Inside a robot's head, a depth camera of 135 g must be held steady and a light plastic head shell must be carried, both from the neck. The neck's top face is the datum. It is a 3 mm plastic cover with clearance holes, over an aluminium post with four M4 threads on a 52 mm circle and a cable coming up the middle. The camera's back is a vertical face 52 mm ahead of the neck's axis, with two M3 threads 45 mm apart, 101 mm up. The rear shell has bosses that end 38 mm behind the axis, with M4 screws at ±20 mm, 20 and 46 mm up. The surroundings are dry, and 50 heads are built a year.

Two upright faces and one level face, all parallel to one line, can be a single bent channel. It is laser-cut from 4 mm 5052, an aluminium that bends well, and folded twice.

The front leg is 116 mm tall for the camera, the rear leg only 54 mm for the shell's four screws. The channel is 68 mm wide, which leaves room beside the 52 mm screw circle. The camera's weight hangs 19 mm ahead of the front leg's middle and bends it 1.3 × 19 × 101² / (2 × 70,000 × 363) = 0.005 mm, so the picture holds still.

The bends have a 5 mm inner radius. The lowest holes in the rear leg stay 9 mm clear of the bend, so the drill starts on flat sheet.

M4 threads go straight into the 4 mm sheet of the rear leg. One diameter of thread is enough for a light shell. A 30 mm hole in the base passes the cable. Threads and fixing holes are made in a jig after bending.

The model, in build123d:

```python
"""Head bracket. A bent channel on the neck: the camera is on its front leg, the head on its back leg.
z = 0 is the robot's floor, and the neck's top face is at z = 1640; the neck's axis is x = y = 0, and the front looks to -y."""

import math
from build123d import *

NECK_TOP = 1640
NECK_PCD = 52
BRACKET_T = 4
BRACKET_W = 68
BRACKET_BACK = 38
BRACKET_TOP = 1756
CAMERA_Y, CAMERA_Z, CAMERA_SIZE, CAMERA_HOLES = -86, 1731, (108, 40, 34), 45


def chamfered(points):
    """A polygon's corners; a third number on a corner is its chamfer."""
    out = []
    for before, p, after in zip(points[-1:] + points[:-1], points, points[1:] + points[:1]):
        if len(p) == 2:
            out.append(p)
            continue
        for q in (before, after):
            share = p[2] / math.dist(p[:2], q[:2])
            out.append((p[0] + (q[0] - p[0]) * share, p[1] + (q[1] - p[1]) * share))
    return out


def half_section(points, plane=Plane.XZ):
    """The sketch that a turned piece is revolved from: (radius, z), with a chamfer as a third number."""
    return plane * Face(Wire.make_polygon(chamfered(points)))


def outline(points, plane=Plane.XY):
    """A sketch from its corners; a third number on a corner is its radius."""
    face = Face(Wire.make_polygon([p[:2] for p in points]))
    if face.normal_at().Z < 0:
        face = Face(Wire.make_polygon([p[:2] for p in points[::-1]]))
    for p in points:
        if len(p) == 3:
            face = face.fillet_2d(p[2], [min(face.vertices(), key=lambda v: math.dist((v.X, v.Y), p[:2]))])
    return plane * face


def facing(at, way):
    """A place on a face that looks along way."""
    return Plane(origin=at, z_dir=way).location


def polar(radius, angle, z=0.0):
    return Vector(radius * math.cos(math.radians(angle)), radius * math.sin(math.radians(angle)), z)


def circle_of(pcd, angles, z=0.0, way=1, frame=Location()):
    """Places on a bolt circle, on a face that looks along +z or -z."""
    return [frame * facing(polar(pcd / 2, a, z), (0, 0, way)) for a in angles]


def spaced(count, first=0.0):
    return [first + k * 360 / count for k in range(count)]


PITCH = {2: 0.4, 2.5: 0.45, 3: 0.5, 4: 0.7, 5: 0.8, 6: 1, 8: 1.25, 10: 1.5, 12: 1.75, 16: 2}
CLEAR = {2: 2.4, 2.5: 2.9, 3: 3.4, 4: 4.5, 5: 5.5, 6: 6.6, 8: 9, 10: 11}
DRILL_POINT = math.tan(math.radians(20))


def holes(places, d, depth, kind="drill", blind=False, seat=None, sink=0.0):
    """Holes from the places inward. kind: drill, tap, ream or flat (bottomed); seat: a counterbore's diameter and depth; sink: a countersink's diameter."""
    wall = [(seat[0] / 2, 0), (seat[0] / 2, -seat[1]), (d / 2, -seat[1])] if seat else [(sink / 2, 0), (d / 2, (d - sink) / 2)] if sink else [(d / 2, 0)]
    wall.append((d / 2, -depth))
    if blind and kind in ("tap", "ream"):
        pilot, more = (d - PITCH[d], 2 * PITCH[d]) if kind == "tap" else (d - 0.2, 0.8)
        wall += [(pilot / 2, -depth), (pilot / 2, -depth - more)]
    tip = wall[-1][1] - (wall[-1][0] * DRILL_POINT if blind and kind != "flat" else 0)
    tool = Solid.revolve(half_section([(0, 0), *wall, (0, tip)]), 360, Axis.Z)
    add([place * tool for place in places], mode=Mode.SUBTRACT)


Y = Vector(0, 1, 0)
BRACKET_FRONT, BRACKET_BACK_TOP, HEAD_SCREWS = CAMERA_Y + CAMERA_SIZE[2], 1694, [(x, z) for x in (20, -20) for z in (1660, 1686)]

t = BRACKET_T
with BuildPart() as bracket:
    extrude(outline([(BRACKET_FRONT, BRACKET_TOP), (BRACKET_FRONT, NECK_TOP, 2 * t + 1), (BRACKET_BACK, NECK_TOP, 2 * t + 1), (BRACKET_BACK, BRACKET_BACK_TOP),
                     (BRACKET_BACK - t, BRACKET_BACK_TOP), (BRACKET_BACK - t, NECK_TOP + t, t + 1), (BRACKET_FRONT + t, NECK_TOP + t, t + 1), (BRACKET_FRONT + t, BRACKET_TOP)],
                    Plane.YZ), BRACKET_W / 2, both=True)
    holes(circle_of(NECK_PCD, spaced(4, 45), NECK_TOP + t), CLEAR[4], t)
    holes([Pos(0, 0, NECK_TOP + t)], 30, t)
    holes([facing((x, BRACKET_FRONT + t, CAMERA_Z + 10), Y) for x in (CAMERA_HOLES / 2, -CAMERA_HOLES / 2)], CLEAR[3], t)
    holes([facing((x, BRACKET_BACK, z), Y) for x, z in HEAD_SCREWS], 4, t, "tap")

result = bracket.part
```
